When a robot's shoulder overruns its limit at full speed, this sacrificial stop must take 3.4 kJ within 35 mm of travel, without pressing on the struck lug with more than about 120 kN. It stands on a flat milled seat with one M8 thread in its middle, and carries a bought plastic buffer on its free end: 50 mm across, 6 mm high, with a 40 mm spigot 6 mm long. The arm's lug touches that buffer 66 mm above the seat. It swings about the shoulder, 226 mm from the stop's axis, so it lands on the buffer's edge, about 9 degrees out of square at one stop and 6 at the other, and turns by 8 degrees over 32 mm of travel; a used stop is changed on site with a hand key, and 120 are needed each year, two per robot.

3.4 kJ over about 32 mm means a nearly constant force of 105 kN. A thin steel tube that folds gives that; a spring would throw the arm back.

I turn the cup from S235 bar and leave it soft, because it must fold without cracking. It is 60 mm high, which with the 6 mm buffer meets the lug at 66 mm. The 40 mm bore takes the buffer's spigot.

The wall is 2.5 mm at the floor and grows to 3 mm over the next 10 mm, so the first fold starts at the bottom. A 52 mm rim, 4 mm high, backs the whole buffer.

The floor is 5 mm thick with a 9 mm hole. Its M8 screw is reached down the bore before the buffer goes in.

The folding force is calculated for a square blow, and a tilted one can fold the wall at less. So a sample must be crushed before release, with its buffer in, under a plate hinged 226 mm from its axis that lands 9 degrees out of square, as the lug does.

The model, in build123d:

```python
"""Crush cup."""

import math
from collections import namedtuple
from functools import cache
from build123d import *

UP, DOWN = (0, 0, 1), (0, 0, -1)
PIPE_THREAD = 16.662  # G 3/8
PITCH = {3: 0.5, 4: 0.7, 5: 0.8, 6: 1, 8: 1.25, 10: 1.5, 12: 1.75, 16: 2, 20: 2.5, PIPE_THREAD: 1.337}
CLEARANCE = {3: 3.4, 4: 4.5, 5: 5.5, 6: 6.6, 8: 9, 10: 11, 12: 13.5, 16: 17.5, 20: 22}
LEAD = 0.5  # lead-in chamfer
CUP_BORE = 40
CUP_WALL = (2.5, 3)
CUP_FLOOR = 5
CUP_HEIGHT = 60
CUP_RIM = (52, 4)
Holes = namedtuple("Holes", "name kind d depth places way lead angle fine", defaults=(DOWN, 0, 45, None))


def drilled(name, d, depth, places, way=DOWN):
    return Holes(name, "drill", d, depth, places, way)


def lead_length(width, angle):
    return round(width / math.tan(math.radians(angle)), 3)


def pilot(holes):
    """Diameter and full depth of the drill that opens a hole."""
    if holes.kind == "tap":
        pitch = holes.fine or PITCH[holes.d]
        return round(holes.d - pitch + 0.01, 1), holes.depth + 2.5 * pitch
    return (holes.d - 0.2 if holes.d <= 13 else holes.d - 0.5, holes.depth + 0.5) if holes.kind == "ream" else (holes.d, holes.depth)


def turned(profile):
    with BuildPart() as part:
        with BuildSketch(Plane.XZ):
            Polygon(*[p for p, q in zip(profile, profile[1:] + profile[:1]) if math.dist(p, q) > 1e-6], align=None)
        revolve(axis=Axis.Z)
    return part.part


def cut(table):
    """Cuts a table of holes from the part in hand."""
    for holes in table:
        r, (d, depth) = holes.d / 2, pilot(holes)
        full = depth if holes.kind == "ream" else holes.depth
        point = 0 if holes.kind in ("bore", "counterbore") else d / 2 / math.tan(math.radians(59))
        tool = turned([(0, -0.2), (r + holes.lead, -0.2), *([(r + holes.lead, 0), (r, lead_length(holes.lead, holes.angle))] if holes.lead else []),
                       (r, full), (d / 2, full), (d / 2, depth), (0, depth + point)])
        add([Plane(place, z_dir=holes.way) * tool for place in holes.places], mode=Mode.SUBTRACT)


def eased(profile, smallest, size=LEAD):
    """The profile, given counter-clockwise, with its outer corners chamfered from the smallest diameter up."""
    points = []
    for a, b, c in zip(profile[-1:] + profile[:-1], profile, profile[1:] + profile[:1]):
        u, v = (Vector(*b) - Vector(*a)), (Vector(*c) - Vector(*b))
        if 2 * b[0] >= smallest and u.normalized().cross(v.normalized()).Z > 0.9 and min(u.length, v.length) > 2.5 * size:
            points += [tuple(Vector(*b) - u.normalized() * size)[:2], tuple(Vector(*b) + v.normalized() * size)[:2]]
        else:
            points.append(b)
    return points


def steps(outside, inside=None, smallest=1):
    """A stepped profile from (diameter, z0, z1) of each length outside and inside, all from the low end up."""
    out = [(d / 2, z) for d, *ends in outside for z in sorted(set(ends))]
    bore = [(d / 2, z) for d, *ends in inside or [(0, outside[0][1], outside[-1][2])] for z in sorted(set(ends))]
    return eased(out + bore[::-1], smallest)


def round_piece(profile, holes=()):
    with BuildPart() as piece:
        with BuildSketch(Plane.XZ):
            Polygon(*profile, align=None)
        revolve(axis=Axis.Z)
        cut(holes)
    return piece.part


CUP_PROFILE = steps([(CUP_BORE + 2 * CUP_WALL[0], 0, CUP_FLOOR), (CUP_BORE + 2 * CUP_WALL[1], CUP_FLOOR + 10, CUP_HEIGHT - CUP_RIM[1]), (CUP_RIM[0], CUP_HEIGHT - CUP_RIM[1], CUP_HEIGHT)],
                    [(0, 0, CUP_FLOOR), (CUP_BORE, CUP_FLOOR, CUP_HEIGHT)])
CUP_HOLES = [drilled("screw", CLEARANCE[8], CUP_FLOOR + 1, [(0, 0, 0)], UP)]


@cache
def make_crush_cup():
    return round_piece(CUP_PROFILE, CUP_HOLES)


result = make_crush_cup()
```
